This is the upper shell of a tracked pool cleaner, seen by the buyer and left in sun and chlorinated water. Measure x from the centre plane, y rearward from the front axle and z from the floor. Screws of 3.5 mm come up through four posts at x ±100, y 8 and 178, whose tops are at z 168; foam floats round these posts must be kept from rising. A hose neck with a 50.2 mm ring at z 203 to 205 stands at y 138 and pushes sideways with up to 135 N; its 55 mm nut starts at z 206. A carrying handle, leaning back 43 degrees, is screwed on at x ±85, y 202, z 189, where two spigots, 6.6 mm across and 2.2 mm long, locate it, and pulls up with 150 N at y 222. The bumper's tabs are screwed up at x ±85, y −47 and x ±132, y −34, against z 126.5. A lens is screwed in at x ±18, y 42, z 177. Tracks run from x 149.5 outward, up to z 130 in front and 149 behind. 20,000 a year.

The shell must look good in the sun for years, so I mould it in ASA, coloured through, in a polished cavity. The wall is 2.8 mm, also round the lens and at the two raised chevrons in front. A plain inner face would leave about 1.5 mm under the sunk triangle behind the lens, 3.9 mm in the raised rim round the lens and 4 mm in the chevrons, which would show on a polished face. So the inner face goes down 1.4 mm under the triangle and up 1.2 mm under the rim, and a groove 2 mm wide and 1.2 mm deep is sunk into it behind each chevron. Two shoulder ridges and a raised middle fold the surface, which stiffens it without ribs that would show as sink marks. The ten screw bosses would show on a plain skin: their walls are 2.2 to 2.7 mm thick where they meet it, and about 60% of its 2.8 mm, or 1.7 mm, is the limit. So a ring 2 mm wide is sunk into the skin's inner face round the root of each boss, and the boss's screw hole runs as far into the skin. About 1.7 mm of skin is left over both, and 1.5 to 1.6 mm at the bumper's screws. The largest ball that fits into the joint is then 1.7 + 2.7²/(4 × 1.7) = 2.8 mm across, as in the plain skin; with the ring alone it would be 3.2 mm. At the bumper's screws the skin is steep, and the slant makes the ball about 3.1 mm, as under a rib at the limit: 2.8 + 1.7²/(4 × 2.8) = 3.1 mm.

All bosses hang inside and take their screws from below, so no screw shows. The handle's pull acts behind the rear posts: 150 × 214/170 = 189 N, or 94 N for each rear screw, which a 3.5 mm thread in plastic bears easily. Short ribs beside the four post bosses end at z 168 and hold the floats down. They are at most 1.7 mm thick at the skin, and carry the screws' pull across the rings. The handle stands on two hollow plinths whose tops lean with it.

Round the neck I sink a bowl, so that a hand can grip the nut. A collar rises in it, and its hole leaves about 0.25 mm round the ring, so the hose's side pull goes into the shell. The flanks are cut away 3 mm clear of the tracks.

The model, in build123d:

```python
"""Cover."""

import functools
import math
from build123d import *

def polar(radius, angle, centre=(0, 0)):
    return centre[0] + radius * math.cos(math.radians(angle)), centre[1] + radius * math.sin(math.radians(angle))


def heading(a, b):
    return math.degrees(math.atan2(b[1] - a[1], b[0] - a[0]))


WALL, DRAFT, LOW_DRAFT = 2.5, 1, 0.6
BIG, MID, SMALL, TINY = 4.8, 3.5, 2.9, 2.2  # thread-forming screws, A4
PILOT = 0.82
BOSS = {BIG: 9.5, MID: 8, SMALL: 7, TINY: 5.5}
TRACK_PITCH = 11.7
TRACK_LUGS = 63
TRACK_BAND = 3.5
TREAD_H = 5.5
FRONT_RIBS = 31
REAR_RIBS = 36
FRONT_R, REAR_R = (ribs * TRACK_PITCH / (2 * math.pi) for ribs in (FRONT_RIBS, REAR_RIBS))
RUN = (TRACK_LUGS - (FRONT_RIBS + REAR_RIBS) / 2) * TRACK_PITCH / 2
WHEELBASE = RUN - (REAR_R - FRONT_R) ** 2 / RUN
FRONT_AXLE, REAR_AXLE = (0, FRONT_R + TRACK_BAND / 2 + TREAD_H), (WHEELBASE, REAR_R + TRACK_BAND / 2 + TREAD_H)
TOWERS = [(s * 100, y) for s in (-1, 1) for y in (8, 178)]
TOWER_TOP = 168
FLOAT_W = 31
SPIGOT_Y = 138
NECK_D = 50
NUT_Z = 206
NUT_TOP = 221.5
SKIN = [  # centre line (y, z); valley, ridge and shoulder (x, y, z); edge of the flank (y, z)
    ((-74, 60), (26, -77, 60), (51, -82, 60), (105, -83, 60), (-75, 60)),
    ((-72, 85), (26, -75, 85), (51, -81, 85), (105, -81, 85), (-73, 84)),
    ((-69, 109), (26, -72, 109), (52, -77, 110), (106, -76, 110), (-67, 107)),
    ((-59, 128), (28, -62, 130), (56, -66, 133), (108, -63, 133), (-54, 128)),
    ((-45, 141), (31, -46, 146), (62, -49, 153), (111, -45, 150), (-34, 145)),
    ((-24, 155), (37, -24, 162), (72, -24, 171), (116, -20, 166), (-8, 159)),
    ((8, 170), (46, 9, 177), (86, 10, 189), (122, 14, 182), (20, 171)),
    ((52, 184), (56, 53, 191), (99, 54, 203), (128, 54, 195), (54, 181)),
    ((98, 190), (66, 98, 197), (110, 98, 210), (133, 98, 200), (95, 187)),
    ((145, 190), (70, 143, 196), (119, 140, 210), (137, 138, 198), (135, 187)),
    ((195, 184), (70, 190, 187), (123, 180, 199), (139, 176, 189), (172, 182)),
    ((235, 168), (70, 227, 171), (124, 212, 180), (139, 206, 175), (201, 172)),
    ((257, 146), (70, 250, 149), (124, 233, 158), (139, 226, 157), (220, 156)),
    ((264, 112), (70, 257, 115), (124, 241, 122), (139, 234, 124), (227, 126)),
    ((267, 60), (70, 260, 60), (124, 244, 60), (139, 237, 60), (230, 60)),
]
SKIN_WALL, RIDGE_BLEND, EDGE_BLEND = 2.8, 4, 6
RING_W, RING_H, STEEP_RING_H = 2, 1.2, 1.6  # rings sunk into the skin round the bosses' roots, against sink marks; higher at the bumper's tabs, where the skin is steep
FLANK_TOP_X, FLANK_FOOT_X, FLANK_FOOT_Y = 154, 158, (-20, 180)
HUMP = [  # the raised V: y, half width, height of its crown and of its edge
    (-21, 4, 152, 151), (-14, 6, 163.5, 163), (-7, 12, 169, 168), (5, 21, 176, 174), (22, 33, 185, 181), (42, 44, 195, 188.5), (62, 54, 205, 195.5),
    (82, 62, 212, 199), (104, 71, 214, 202), (128, 79, 213, 203), (152, 82, 209, 201), (178, 80, 199, 193), (205, 74, 172, 168)]
HUMP_FLANK, HUMP_BLEND = (24, 16), 2  # out and down from its edge
SEAM = [(0, -69, 108), (23, -71, 111), (42, -72, 117), (61, -70, 125), (81, -65, 133), (103, -57, 140), (127, -47, 144), (152, -33, 144), (190, -12, 144)]
ARCH_GAP = 3
BUMPER_TABS = [(s * x, y) for s in (-1, 1) for x, y in ((85, -47), (132, -34))]
TAB_Z = 124
TAIL_Z = 126
BOWL_Y, BOWL_Z, BOWL_R, BOWL_FLARE, COLLAR_R = 142, 201, 45, 0.7, (32, 27.5)
RECESS, RECESS_DEEP, RECESS_CORNER, RECESS_BLEND = (25, 84, (47, 93)), 1.4, 3.5, 1.8  # y of its tip and of its rear edge; a rear corner
LENS_FAN, BEZEL_FAN, BEZEL_HIGH, BEZEL_BLEND = (28, 20, 36), (19, 39, 38), 1.2, 2.5  # a fan: y of its tip, radius, half angle
LENS_Z = 177
LENS_SCREWS = [(-18, 42), (18, 42)]
CHEVRONS, CHEVRON_W, CHEVRON_HIGH = [(-35, 51, -31), (-46, 42, -44)], 3.4, 1.1  # y of the tip; x and y of the ends
CHEVRON_GROOVE = (0.2, 1.8, 1.2)  # on the inside: y of its edges from the chevron's middle, and how much sooner it ends
HANDLE_AT = (202, 189)
HANDLE_LEAN = 43
HANDLE_SCREW_X = 85
HANDLE_SPIGOT = (6.6, 2.2)
HANDLE_HOLE_D = 7.1
FOOT_X, FOOT_L, FOOT_W, FOOT_DRAFT, FOOT_DEEP = 91, 42, 26, 20, 30


def Turned(*points, mode=Mode.ADD):
    """A body of revolution about z through the points (radius, z)."""
    return BasePartObject(Solid.revolve(Face(Wire.make_polygon([(r, 0, z) for r, z in points])), 360, Axis.Z), mode=mode)


def Boss(d, root, tip, draft=DRAFT, lead=0, mode=Mode.ADD):
    """A round boss, d across at root, that narrows by its draft toward tip; lead: a chamfer there."""
    r, way = d / 2 - abs(tip - root) * math.tan(math.radians(draft)), math.copysign(lead, tip - root)
    return Turned((0, root), (d / 2, root), *([(r, tip - way), (r - lead, tip)] if lead else [(r, tip)]), (0, tip), mode=mode)


def Bore(d, mouth, floor, draft=0, lead=0, mode=Mode.SUBTRACT):
    """A cored hole, d across at mouth, that narrows by its draft toward floor; lead: a chamfer at the mouth."""
    r, way = d / 2 - abs(floor - mouth) * math.tan(math.radians(draft)), math.copysign(lead, floor - mouth)
    return Turned((0, mouth), *([(d / 2 + lead, mouth), (d / 2, mouth + way)] if lead else [(d / 2, mouth)]), (r, floor), (0, floor), mode=mode)


def Pilot(screw, mouth, floor, share=PILOT, mode=Mode.SUBTRACT):
    """The hole in which a screw forms its thread."""
    return Bore(share * screw, mouth, floor, LOW_DRAFT, 0.4, mode)


def Raised(sketch, root, tip, draft=0, mode=Mode.ADD):
    """A sketch extruded from the height root to tip, narrowing by its draft."""
    way, solids = Vector(0, 0, tip - root), []
    for face in sketch.faces():
        face = face.moved(Location((0, 0, root)))
        face = face if face.normal_at().dot(way) > 0 else -face
        solids.append(Solid.extrude_taper(face, way, draft) if draft else Solid.extrude(face, way))
    return BasePartObject(Compound(solids), mode=mode)


def outline(*points):
    return Face(Wire.make_polygon(points))


def bar(a, b, width):
    """A straight rib from a to b."""
    way = heading(a, b)
    return outline(*(polar(width / 2, way + turn, end) for end, turn in ((a, 90), (a, -90), (b, -90), (b, 90))))


def band(circles, grow=0):
    """The outline of a band drawn round circles (centre, radius), taken anticlockwise."""
    circles, edges = [(c, r + grow) for c, r in circles], []
    after = circles[1:] + circles[:1]
    ways = [heading(a, b) - math.degrees(math.acos((p - q) / math.dist(a, b))) for (a, p), (b, q) in zip(circles, after)]
    for k, ((a, p), (b, q)) in enumerate(zip(circles, after)):
        edges += [Edge.make_three_point_arc(*(polar(p, ways[k - 1] + (ways[k] - ways[k - 1]) % 360 * t, a) for t in (0, 0.5, 1))), Edge.make_line(polar(p, ways[k], a), polar(q, ways[k], b))]
    return Face(Wire(edges))


def mirrored(p):
    return Vector(-p.X, p.Y, p.Z)


def station(k):
    """The points of one station from the centre line outward: both ends of each blend, and the flank's foot last."""
    centre, valley, ridge, shoulder, edge = SKIN[k]
    centre, valley, ridge, shoulder, edge = Vector(0, *centre), Vector(valley), Vector(ridge), Vector(shoulder), Vector(FLANK_TOP_X, *edge)
    foot = Vector(FLANK_FOOT_X, FLANK_FOOT_Y[0] + (FLANK_FOOT_Y[1] - FLANK_FOOT_Y[0]) * k / (len(SKIN) - 1), SKIN[0][0][1])
    back = lambda corner, toward, by: corner + (toward - corner).normalized() * by
    return [centre, valley, back(ridge, valley, RIDGE_BLEND), ridge, back(ridge, shoulder, RIDGE_BLEND), shoulder, back(edge, shoulder, EDGE_BLEND), edge, back(edge, foot, EDGE_BLEND), foot]


@functools.cache
def skin(wall=0):
    """The lofted body that cover and bumper are cut from; with wall, the room inside them."""
    grid, sections = [station(k) for k in range(len(SKIN))], []
    for k, row in enumerate(grid):
        before, after, points = grid[max(k - 1, 0)], grid[min(k + 1, len(grid) - 1)], []
        ways = [Vector(1, 0, 0), row[2] - row[0], row[3] - row[2], None, row[4] - row[3], row[6] - row[4], row[7] - row[6], None, row[8] - row[7], row[9] - row[8]]
        normals = [way and way.cross(after[i] - before[i]).normalized() for i, way in enumerate(ways)]
        for i, p in enumerate(row):
            n = normals[i] or (normals[i - 1] + normals[i + 1]) / (1 + normals[i - 1].dot(normals[i + 1]))
            on_base = k in (0, len(grid) - 1) or i == len(row) - 1
            points.append(p - Vector(n.X, n.Y, 0 if on_base else n.Z) * wall)
        centre, valley, r0, ridge, r1, shoulder, e0, edge, e1, foot = points
        rise = (ridge - r0).normalized() * (r0 - valley).length
        middle = Edge.make_spline([mirrored(r0), mirrored(valley), centre, valley, r0], [-mirrored(rise), rise], parameters=[0, 1, 2, 3, 4], scale=False)
        side = lambda m: [Edge.make_bezier(m(r0), m(ridge), m(r1)), Edge.make_spline([m(r1), m(shoulder), m(e0)], parameters=[0, 1, 2]), Edge.make_bezier(m(e0), m(edge), m(e1)), Edge.make_line(m(e1), m(foot))]
        sections.append(Wire([middle, *side(Vector), Edge.make_line(foot, mirrored(foot)), *side(mirrored)[::-1]]))
    return Solid.make_loft(sections)


@functools.cache
def hump(wall=0):
    """The raised V that stands in the valley; with wall, the room under it."""
    sections = []
    for k, (y, half, crown, edge) in enumerate(HUMP):
        a, b = HUMP[max(k - 1, 0)], HUMP[min(k + 1, len(HUMP) - 1)]
        sink = wall * math.hypot(1, (b[2] - a[2]) / (b[0] - a[0]))
        top, rim = Vector(0, y, crown - sink), Vector(half - wall / 3, y, edge - sink)
        foot = rim + Vector(HUMP_FLANK[0], 0, -HUMP_FLANK[1])
        inner, outer = (rim + (toward - rim).normalized() * HUMP_BLEND for toward in (Vector(rim.X / 2, y, top.Z), foot))
        side = lambda m: [Edge.make_bezier(m(inner), m(rim), m(outer)), Edge.make_line(m(outer), m(foot))]
        sections.append(Wire([Edge.make_spline([mirrored(inner), top, inner], parameters=[0, 1, 2]), *side(Vector), Edge.make_line(foot, mirrored(foot)), *side(mirrored)[::-1]]))
    return Solid.make_loft(sections)


def swept_past(points, way, side):
    """All that lies on one side of a symmetric curve, seen along way (which lies in the centre plane)."""
    view = Plane((0, 0, 0), x_dir=(1, 0, 0), z_dir=way)
    flat = [Vector(q.X, q.Y) for q in (view.to_local_coords(Vector(p)) for p in points)]
    flat = [mirrored(p) for p in flat[:0:-1]] + flat
    far = [Vector(p.X, p.Y + side * 600) for p in (flat[-1], flat[0])]
    face = Face(Wire([Edge.make_spline(flat), *Wire.make_polygon([flat[-1], *far, flat[0]], close=False).edges()]))
    return Solid.extrude(view.offset(-500) * face, view.z_dir * 1000)


def before_seam(gap=0):
    return swept_past([(x, y, z - gap) for x, y, z in SEAM], (0, -1, 1), -1)


def wheel_arch():
    """The room that the tracks need under the cover's flanks, and all below its tail."""
    with BuildPart() as arch:
        with BuildSketch(Plane.YZ):
            add(band([(FRONT_AXLE, FRONT_AXLE[1]), (REAR_AXLE, REAR_AXLE[1])], ARCH_GAP))
            add(outline((0, -50), (400, -50), (400, TAIL_Z), (0, TAIL_Z)))
        extrude(amount=FLANK_FOOT_X + 60, both=True)
    return arch.part


def fan(tip_y, radius, half, grow=0):
    with BuildSketch(mode=Mode.PRIVATE) as shape:
        with BuildLine():
            arc = CenterArc((0, tip_y), radius, 90 - half, 2 * half)
            Polyline(arc @ 1, (0, tip_y), arc @ 0)
        make_face()
        fillet(shape.vertices(), radius / 9 + 0.5)
        if grow:
            offset(amount=grow)
    return shape.sketch


def bowl(wall=0):
    """The dish round the nut, with its collar; with wall, the same on the inside."""
    floor, top, rise = BOWL_Z - wall, NUT_Z - 0.5 - wall, 30
    with BuildPart() as dish:
        with Locations((0, BOWL_Y)):
            Turned((0, floor), (BOWL_R + wall / 2, floor), (BOWL_R + wall / 2 + rise * BOWL_FLARE, floor + rise), (0, floor + rise))
        with Locations((0, SPIGOT_Y)):
            Turned((0, floor), (COLLAR_R[0] - wall / 3, floor), (COLLAR_R[1] - wall / 3, top), (0, top), mode=Mode.SUBTRACT)
    return dish.part


HANDLE = Location((0, *HANDLE_AT), (-HANDLE_LEAN, 0, 0))


def feet(wall=0):
    """The two plinths of the handle, whose tops lean with it."""
    lean, flare = math.cos(math.radians(HANDLE_LEAN)), 2 * FOOT_DEEP * math.tan(math.radians(FOOT_DRAFT))
    with BuildPart() as plinths:
        for side in (-1, 1):
            with BuildSketch(HANDLE * Pos(side * FOOT_X, wall / 2, -wall)):
                RectangleRounded(FOOT_L - 1.5 * wall, FOOT_W - 2 * wall, FOOT_W / 2 - wall - 3)
            with BuildSketch(Pos(side * FOOT_X, HANDLE_AT[0], HANDLE_AT[1] - FOOT_DEEP)):
                RectangleRounded(FOOT_L + flare - 2.1 * wall, FOOT_W * lean + flare - 2.1 * wall, (FOOT_W * lean + flare) / 2 - wall - 3)
            loft(ruled=True)
    return plinths.part


def triangle(grow=0):
    """The outline of the sunk triangle behind the lens."""
    tip, rear, (x, y) = RECESS
    with BuildSketch(mode=Mode.PRIVATE) as shape:
        with BuildLine():
            Polyline((-x, y), (0, tip), (x, y))
            ThreePointArc((x, y), (0, rear), (-x, y))
        make_face()
        fillet(shape.vertices(), RECESS_CORNER)
        if grow:
            offset(amount=grow)
    return shape.sketch


@functools.cache
def cover_outside():
    top = NUT_TOP + 10
    with BuildPart() as body:
        add(skin())
        add(hump())
        add(bowl(), mode=Mode.SUBTRACT)
        add(feet())
        with BuildPart(mode=Mode.SUBTRACT) as recess:  # the sunk triangle behind the lens
            Raised(triangle(), HUMP[4][3] + 3, top)
            add(Pos(0, 0, -RECESS_DEEP) * hump(), mode=Mode.SUBTRACT)
            fillet(recess.faces().filter_by(GeomType.BSPLINE).edges(), RECESS_BLEND)
        with BuildPart() as bezel:
            Raised(fan(*BEZEL_FAN), HUMP[2][2], top)
            add(Pos(0, 0, BEZEL_HIGH) * hump(), mode=Mode.INTERSECT)
            fillet(bezel.faces().filter_by(GeomType.BSPLINE).sort_by(Axis.Z)[-1].edges(), BEZEL_BLEND)
        with BuildPart() as chevrons:
            for tip, x, y in CHEVRONS:
                with BuildSketch(mode=Mode.PRIVATE) as stripe:
                    half = CHEVRON_W / 2
                    add(outline((0, tip - half), (x, y - half), (x, y + half), (0, tip + half), (-x, y + half), (-x, y - half)))
                    fillet(stripe.vertices().filter_by(lambda v: abs(v.X) < 1), 10)
                    fillet(stripe.vertices().filter_by(lambda v: abs(v.X) > x - 1), half - 0.3)
                Raised(stripe.sketch, TAB_Z, top)
            add(Pos(0, -CHEVRON_HIGH * 0.7, CHEVRON_HIGH * 0.8) * skin(), mode=Mode.INTERSECT)
            fillet(chevrons.faces().filter_by(GeomType.BSPLINE).edges(), 0.6)
    return body.part


def under_skin():
    """The hollow under the skin. It follows the triangle, the lens's rim and the chevrons, so that the wall stays even."""
    top, (low, high, short) = NUT_TOP + 10, CHEVRON_GROOVE
    with BuildPart() as hollow:
        add(skin(SKIN_WALL))
        add(hump(SKIN_WALL))
        add(bowl(SKIN_WALL), mode=Mode.SUBTRACT)
        add(feet(SKIN_WALL))
        with BuildPart(mode=Mode.SUBTRACT):  # lower under the triangle
            Raised(triangle(SKIN_WALL / 2), HUMP[4][3] + 3 - SKIN_WALL, top)
            add(Pos(0, 0, -RECESS_DEEP) * hump(SKIN_WALL), mode=Mode.SUBTRACT)
        with BuildPart():  # higher under the lens's rim
            Raised(fan(*BEZEL_FAN, -SKIN_WALL), HUMP[2][2], top)
            add(Pos(0, 0, BEZEL_HIGH) * hump(SKIN_WALL), mode=Mode.INTERSECT)
        with BuildPart():  # a groove behind each chevron
            for tip, x, y in CHEVRONS:
                end = x - short
                Raised(outline((0, tip + low), (end, y + low), (end, y + high), (0, tip + high), (-end, y + high), (-end, y + low)), TAB_Z, top)
            add(Pos(0, -CHEVRON_HIGH * 0.7, CHEVRON_HIGH * 0.8) * skin(SKIN_WALL), mode=Mode.INTERSECT)
    return hollow.part


@functools.cache
def cover_room():
    """The hollow under the cover, which its bosses stand in"""
    top, hollow = NUT_TOP, under_skin()
    bosses = ((TOWERS, TOWER_TOP, MID, RING_H), (BUMPER_TABS, TAB_Z + WALL, MID, STEEP_RING_H), (LENS_SCREWS, LENS_Z, SMALL, RING_H))
    with BuildPart() as room:
        add(hollow)
        add(before_seam())
        for places, seat, screw, high in bosses:  # room in the skin for the rings and the ends of the screw holes
            with BuildPart():
                with Locations(*places):
                    Boss(BOSS[screw] + 2 * RING_W, seat, top, LOW_DRAFT)
                add(Pos(0, 0, high) * hollow, mode=Mode.INTERSECT)
        with BuildPart(mode=Mode.SUBTRACT):
            for places, seat, screw, _ in bosses:
                with Locations(*places):
                    Boss(BOSS[screw] - 0.8, seat, top, -LOW_DRAFT)
                    if places is TOWERS:  # ribs that keep the floats down
                        Raised(bar((-FLOAT_W / 2 + 3, 0), (FLOAT_W / 2 - 3, 0), 2.2), top, seat, 0.5)
                    Pilot(screw, seat, top)
    return room.part


def cover_openings():
    """They narrow upward, as the core forms them."""
    with BuildPart() as holes:
        with Locations((0, SPIGOT_Y)):
            Boss(NECK_D + 0.8, BOWL_Z - 2, NUT_Z + 1, LOW_DRAFT)
        Raised(fan(*LENS_FAN, 0.35), LENS_Z + 1, BOWL_Z + 5, LOW_DRAFT)
        for side in (-1, 1):  # holes for the handle's spigots
            x, y, z = (HANDLE * Pos(side * HANDLE_SCREW_X, 0, -HANDLE_SPIGOT[1] / 2)).position
            with Locations((x, y)):
                Boss(HANDLE_HOLE_D + 0.15, z - 7, z + 7, LOW_DRAFT)
    return holes.part


def screw(d, length):
    head, high = 1.9 * d, 0.83 * d
    with BuildPart() as part:
        Turned((0, -length), (0.1 * d, -length), (d / 2, 0.8 * d - length), (d / 2, 0), (head / 2, 0), (head / 2, 0.58 * high), (head / 3, high), (0, high))
        with PolarLocations(0, 2, angular_range=180):
            Raised(bar((-0.5 * d, 0), (0.5 * d, 0), 0.22 * d), high, 0.4 * high, mode=Mode.SUBTRACT)
    return part.part


with BuildPart() as cover:
    add(cover_outside())
    add(wheel_arch(), mode=Mode.SUBTRACT)
    add(cover_room(), mode=Mode.SUBTRACT)
    add(cover_openings(), mode=Mode.SUBTRACT)

result = cover.part
```
